Two waste bags of 11 kg hang in carriers that slide out of a cabinet on a track along each side wall; the tracks, 4,000 a year, get wet and should be the same left and right. Measured from the wall, a carrier's runner, 244 mm long, rests between 13 and 26 mm, and a lug 16 mm long and 2 thick hangs 4.5 mm below it at 29.5 mm; at the track's end a carrier must stop against a 100 N pull, yet come free when lifted. A guard stands on the track with three tabs of 12 x 1.5 mm, 8.25 mm from the wall, in the middle and 180 mm to each side; the wall is 1 mm stainless sheet with 490 mm of free length, and a bag dropped in loads a runner with 110 N.

An angle gives both things needed, a shelf for the runner and a leg to weld to the thin wall. It is 304, 1.5 mm thick and 486 mm long, with a 25 mm shelf and a 24 mm leg. Even with the load at the shelf's edge, 110 N × 23.5 mm over the runner's 244 mm gives about 30 MPa.

The lug passes just beside the shelf. At each end the shelf has an ear, 10 mm long, that reaches 9 mm further in and catches it. A pull of 100 N acts 4.5 mm out on the ear and bends it in its own plane, to 18 MPa. Lifted by 5 mm, the lug clears it.

Three slots, 0.2 mm larger than the guard's tabs, locate the guard for welding. Ears and slots are alike toward both ends, so the same piece, turned round, serves the other wall. The laser cuts it all flat, and one bend finishes it.

The part in build123d (millimetres):

```python
"""Rail. A carrier's runner slides on its flange, and the carrier's lug meets the stop at its end. Turned round, it serves the other side."""

from build123d import *

TAB_PLAY = 0.2
CAB_W = 432
SKIN = 1
TRIM_T = 1.5
RAIL_W = 25
RAIL_H = 24
RAIL_L = 486
RAIL_STOP = (9, 10)
KEEPER_X = 206
KEEPER_TAB = 12
KEEPER_TABS = (-180, 0, 180)
SIDES = (1, -1)
UP = (Align.CENTER, Align.CENTER, Align.MIN)
INSIDE = CAB_W / 2 - SKIN


def strip(points, t, r):
    """The section of a bent sheet: points run along its middle, and r is the inside radius."""
    points = [Vector(p) for p in points]
    ways = [(b - a).normalized() for a, b in zip(points, points[1:])]
    normals = [Vector(-w.Y, w.X) for w in ways]
    mitres = [normals[0], *((a + b) / (1 + a.dot(b)) for a, b in zip(normals, normals[1:])), normals[-1]]
    left, right = ([p + m * (s * t / 2) for p, m in zip(points, mitres)] for s in SIDES)
    with BuildSketch() as section:
        Polygon(*right, *left[::-1], align=None)
        for k in range(1, len(ways)):
            inner, outer = (left[k], right[k]) if ways[k - 1].cross(ways[k]).Z > 0 else (right[k], left[k])
            fillet(section.vertices().sort_by_distance(inner)[0], r)
            fillet(section.vertices().sort_by_distance(outer)[0], r + t)
    return section.sketch


t, (reach, length) = TRIM_T / 2, RAIL_STOP
with BuildPart() as rail:
    extrude(Plane.XZ * strip([(-RAIL_W, t), (-t, t), (-t, RAIL_H)], TRIM_T, TRIM_T), amount=RAIL_L / 2, both=True)
    with BuildSketch():
        with Locations(*[(-RAIL_W, s * (RAIL_L - length) / 2) for s in SIDES]):
            RectangleRounded(2 * reach, length, 2)
            Rectangle(reach, length, align=(Align.MIN, Align.CENTER))
    extrude(amount=TRIM_T)
    with Locations(*[(KEEPER_X + t - INSIDE, y) for y in KEEPER_TABS]):
        Box(TRIM_T + TAB_PLAY, KEEPER_TAB + TAB_PLAY, TRIM_T, align=UP, mode=Mode.SUBTRACT)

result = rail.part
```
